A 4.97 mm ground steel rod slides in and out of a small air cylinder at up to 500 mm/s. Your part guides it at the front cover, for millions of strokes and with nobody adding oil.

From the cover's inner joint face outward: a recess 2.5 mm deep, then a bore of 8.00 mm that runs 3.5 mm to the outer face. Inside the recess, a neighbouring holder leaves you a room 9.6 mm across and 1.6 mm long, measured from the recess floor. Right behind that sits the rod seal, 8 mm across, which pushes outward on your part with about 22 N at 7 bar. In front of the cover you may use 2 mm.

A 2 kg weight on the rod's tip presses the rod sideways against your part: with 69 N when the rod is fully out, 29 N when it is in, and 43 N on average over the stroke. The rod should have no more than a few hundredths of a millimetre of play. 10,000 a year.

With no oiling, the bush has to bring its own lubricant. Sintered bronze holds oil in its pores, and at 10,000 a year pressing powder in a stepped die gives the finished shape without turning.

I use the room lengthwise: 1.5 mm in front of the cover, 3.5 mm in its bore and a 1.5 mm flange behind, 6.5 mm in all. Only the 3.5 mm in the cover's bore closes when pressed, so the rod bears there: 69 N over 5 × 3.5 mm is 3.9 MPa. At 500 mm/s that would make 2.0 MPa·m/s, a little over the usual 1.8 for oil-filled bronze. But the 69 N comes only where the rod stops; the average of 43 N makes 1.2 MPa·m/s even at full speed, which the bush can take.

The flange is 9.4 mm across. It bears on the recess floor, so the seal's 22 N cannot drive the bush out.

The outside is 8.04 mm, a 0.04 mm press fit. Pressing should close the bore by about 0.03 mm where the cover grips the bush, so it is sized to 5.03 mm and ends at 5.00 mm there, with 0.03 mm of play on the rod. Under the flange and in front of the cover it stays nearer 5.03 mm.

Each chamfer ends in a 0.15 mm flat, so that the punches have no feather edge.

The model, in CadQuery:

```python
"""Rod bush. Oil-filled bronze bush. The nose is at z = 0, the flange at the far end."""

import cadquery as cq

BUSH_PRESS = 0.04
BUSH_CLOSE = 0.03  # pressing shrinks the bush's bore by so much
EDGE_BREAK = 0.2
COVER_T = 6
ROD_SIZE = 5
BUSH_D = 8
BUSH_BORE = ROD_SIZE + BUSH_CLOSE  # as sized, before it is pressed in
BUSH_PROUD = 1.5
FLANGE_D, FLANGE_T = 9.4, 1.5
PUNCH_LAND = 0.15
HEAD_DEPTH = 2.5
BUSH_L = BUSH_PROUD + COVER_T - HEAD_DEPTH + FLANGE_T


def half_section(points):
    """Sketch through (radius, z) points, to revolve about Z."""
    return cq.Workplane("XZ").polyline(points).close()


def bush_ends():
    """(radius, z) across the nose and across the flange end, from the bore outward; each chamfer ends in a land for the punch."""
    r, bore_r = (BUSH_D + BUSH_PRESS) / 2, BUSH_BORE / 2
    mouth = [(bore_r, EDGE_BREAK), (bore_r + PUNCH_LAND, EDGE_BREAK), (bore_r + PUNCH_LAND + EDGE_BREAK, 0)]
    nose = [*mouth, (r - PUNCH_LAND - EDGE_BREAK, 0), (r - PUNCH_LAND, EDGE_BREAK), (r, EDGE_BREAK)]
    back = [*[(x, BUSH_L - z) for x, z in mouth], (FLANGE_D / 2, BUSH_L)]
    return nose, back


nose, back = bush_ends()
bush = half_section(
    [*nose, (nose[-1][0], BUSH_L - FLANGE_T), (back[-1][0], BUSH_L - FLANGE_T), *back[::-1]]
).revolve(360, (0, 0, 0), (0, 1, 0))

result = bush
```
